X-ray applicators lock onto a head here. Datum: the head's flat, z outward along the beam; angles from x.
- Head: pilot bore 30 mm, 6 mm deep; a loose lead washer, 17.5 mm bore and 3 mm thick, fills its lower half, and the port keeps it in; M4 threads at (±17, ±17); a 4 mm hole for leads at (0, 23). The flat is about 60 mm wide.
- Beam: 25 mm across at z = 15.
- Applicators seat at z = 15. Neck 58 mm; flange 65 mm over two lugs, 30 mm wide and 3.8 mm thick. Lugs enter along x and lock a quarter turn clockwise, with a stop at each end.
- A retaining ring, 80 mm bore, has its lip at z = 19; M3 screws at radius 36.5, at 40°, 140°, 220°, 320°.
- At the seat: switches (M4, 11 long) at radius 18 and 24, 78°, and 21 and 27, 102°; ball plungers (M5, 12 long) at radius 24, 0° and 180°.
- 100 N sideways, 89 mm beyond the seat.
- 100 a year.

Most of the port is round about the beam, so it is turned from 6061 and then milled where the lugs and leads need it.

The bore is 26 mm, just outside the beam, and a 3 mm spigot centres the port in the head and keeps the lead washer in. A recess 4 mm deep takes the 3.8 mm lugs under the ring's lip. Two opposite blocks in the lugs' track stay solid and form both stops, with 0.1 mm of play.

The foot is milled to 62 mm square, near the flat's width; above it the body is 79.9 mm round for the ring. The M4 screws sit in 5 mm counterbores, so their heads lie 1 mm below the seat. The side load gives 100 × 104 mm = 10.4 N m. Two screws, 48 mm from the far edge, take about 110 N each.

A 3 mm pocket underneath joins all four switch threads to the hole for the leads.

The model, in build123d:

```python
"""Port."""

import math
from collections import namedtuple
from build123d import *

PORT_SWITCHES = [(18, 78), (21, 102), (24, 78), (27, 102)]
DETENTS = [(24, 0), (24, 180)]
PORT_SQUARE = 62
PORT_D = 80
PORT_H = 19
PORT_SEAT = 15
PORT_SCREW = 17
APPLICATOR_FLANGE = (65, 3.8)
APPLICATOR_NECK = 58
BAYONET_W = 30
BAYONET_PLAY = 0.1
BAYONET_CORNER = 2.2
RING_SCREWS = (36.5, (40, 140, 220, 320))
PITCH = {2: 0.4, 3: 0.5, 4: 0.7, 5: 0.8, 6: 1, 8: 1.25, 10: 1.5, 12: 1.75, 14: 1.5, 16: 1}
Z = Vector(0, 0, 1)
CUT = Mode.SUBTRACT


def polar(r, angle):
    return r * math.cos(math.radians(angle)), r * math.sin(math.radians(angle))


def spans(points):
    """A closed outline as (start, middle of an arc or None, end). A point's third number is a radius, or a chamfer if negative."""
    ends = []
    for k, point in enumerate(points):
        here = Vector(point[:2])
        size = point[2] if len(point) > 2 else 0
        back, on = ((Vector(points[(k + step) % len(points)][:2]) - here).normalized() for step in (-1, 1))
        half = math.radians(back.get_angle(on)) / 2
        leg = size / math.tan(half) if size > 0 else -size
        middle = here + (back + on).normalized() * (size / math.sin(half) - size) if size > 0 else None
        ends.append((here + back * leg, middle, here + on * leg))
    found = []
    for corner, following in zip(ends, ends[1:] + ends[:1]):
        found += [corner, (corner[2], None, following[0])]
    return [span for span in found if (span[2] - span[0]).length > 1e-6]


def outline(points):
    edges = [Edge.make_line(a, b) if middle is None else Edge.make_three_point_arc(a, middle, b) for a, middle, b in spans(points)]
    face = Face(Wire(edges))
    return face if face.normal_at().Z > 0 else -face


def turned(profile, mode=Mode.ADD, plane=Plane.XZ):
    """Revolves (radius, height) points about the plane's upright axis."""
    revolve(plane * outline(profile), Axis(plane.origin, plane.y_dir), mode=mode)


def upright(sketch, z0, z1, mode=Mode.ADD):
    extrude(Plane.XY.offset(z0) * sketch, z1 - z0, dir=Z, mode=mode)


def block(xs, ys, zs, r=0, mode=Mode.ADD):
    upright(outline([(xs[0], ys[0], r), (xs[1], ys[0], r), (xs[1], ys[1], r), (xs[0], ys[1], r)]), *zs, mode)


def facing(at, along):
    return Location(Plane(at, z_dir=along))


Drilled = namedtuple("Drilled", "kind at along d depth blind pilot sink seat point", defaults=[0.3])


def plain(at, along, d, depth, blind=False, sink=0, seat=None):
    return Drilled("plain", Vector(at), Vector(along), d, depth, blind, d, sink, seat)


def tapped(at, along, d, depth, blind=True):
    return Drilled("tapped", Vector(at), Vector(along), d, depth, blind, round(d - PITCH[d] + 0.01, 1), 0, None)


def drill_depth(hole):
    return hole.depth + {"plain": 0, "reamed": 1, "tapped": 2 * PITCH.get(hole.d, 0)}[hole.kind] * hole.blind


def drill(holes):
    tools = []
    for h in holes:
        mouth = [(h.d / 2, -0.2)]
        if h.sink:
            mouth = [(h.sink / 2 + 0.2, -0.2), (h.d / 2, (h.sink - h.d) / 2)]
        if h.seat:
            mouth = [(h.seat[0] / 2, -0.2), (h.seat[0] / 2, h.seat[1]), (h.d / 2, h.seat[1])]
        end = [(h.d / 2, h.depth + 0.2), (0, h.depth + 0.2)]
        if h.blind:
            step = [(h.pilot / 2, h.depth), (h.pilot / 2, drill_depth(h))] if h.pilot < h.d else []
            end = [(h.d / 2, h.depth), *step, (0, drill_depth(h) + h.point * h.pilot)]
        tools.append(Solid.revolve(Plane.XZ * outline([(0, -0.2), *mouth, *end]), 360, Axis.Z).moved(facing(h.at, h.along)))
    add(tools, mode=CUT)


PORT_SCREWS, PORT_PILOT = [(x, y) for x in (-PORT_SCREW, PORT_SCREW) for y in (-PORT_SCREW, PORT_SCREW)], 30
PORT_BORE = 26
PILOT_L = 3
PORT_NECK = 8
PORT_R, NECK_SEAT_R = PORT_D / 2 - 0.05, APPLICATOR_NECK / 2 + BAYONET_PLAY
PORT = [(PORT_BORE / 2, -PILOT_L), (PORT_PILOT / 2 - 0.05, -PILOT_L, -0.5), (PORT_PILOT / 2 - 0.05, 0), (PORT_D / 2 - 1.5, 0), (PORT_D / 2 - 1.5, PORT_NECK), (PORT_R, PORT_NECK, -1), (PORT_R, PORT_H, -0.6),
        (NECK_SEAT_R, PORT_H, -0.5), (NECK_SEAT_R, PORT_SEAT), (PORT_BORE / 2, PORT_SEAT, -1)]
SWITCH_D = 4
LEAD_POCKET = ((-9, 9), (15.4, 29.6), (0, 3))
RING_SCREW_PLACES = [polar(RING_SCREWS[0], a) for a in RING_SCREWS[1]]
PORT_HOLES = [*(plain((*p, PORT_SEAT), -Z, 4.5, PORT_SEAT, seat=(8, 5)) for p in PORT_SCREWS), *(tapped((*polar(*at), PORT_SEAT), -Z, SWITCH_D, PORT_SEAT - LEAD_POCKET[2][1], blind=False) for at in PORT_SWITCHES),
              *(tapped((*polar(*at), PORT_SEAT), -Z, 5, PORT_SEAT, blind=False) for at in DETENTS), *(tapped((*p, PORT_H), -Z, 3, 7.5) for p in RING_SCREW_PLACES)]


def lug_tracks():
    """The room for an applicator's flange. Two blocks stay in it: they stop the lugs under the ring's notches, and again a quarter turn clockwise."""
    stop = BAYONET_W / 2 + BAYONET_PLAY
    with BuildSketch() as room:
        Circle(APPLICATOR_FLANGE[0] / 2 + BAYONET_PLAY)
        with Locations(*(Rot(0, 0, a) * Pos(stop, stop) for a in (0, 180))):
            Rectangle(PORT_D, PORT_D, align=(Align.MIN, Align.MIN), mode=CUT)
        Circle(NECK_SEAT_R)
        fillet([v for v in room.vertices() if abs(v.Y) > 1], BAYONET_CORNER)
    return room.sketch


with BuildPart() as port:
    turned(PORT)
    upright(lug_tracks(), PORT_SEAT, PORT_H, CUT)
    with BuildSketch():
        Circle(PORT_D / 2)
        Rectangle(PORT_SQUARE, PORT_SQUARE, mode=CUT)
    extrude(amount=PORT_NECK, mode=CUT)
    block(*LEAD_POCKET, 3.1, CUT)
    drill(PORT_HOLES)

result = port.part
```
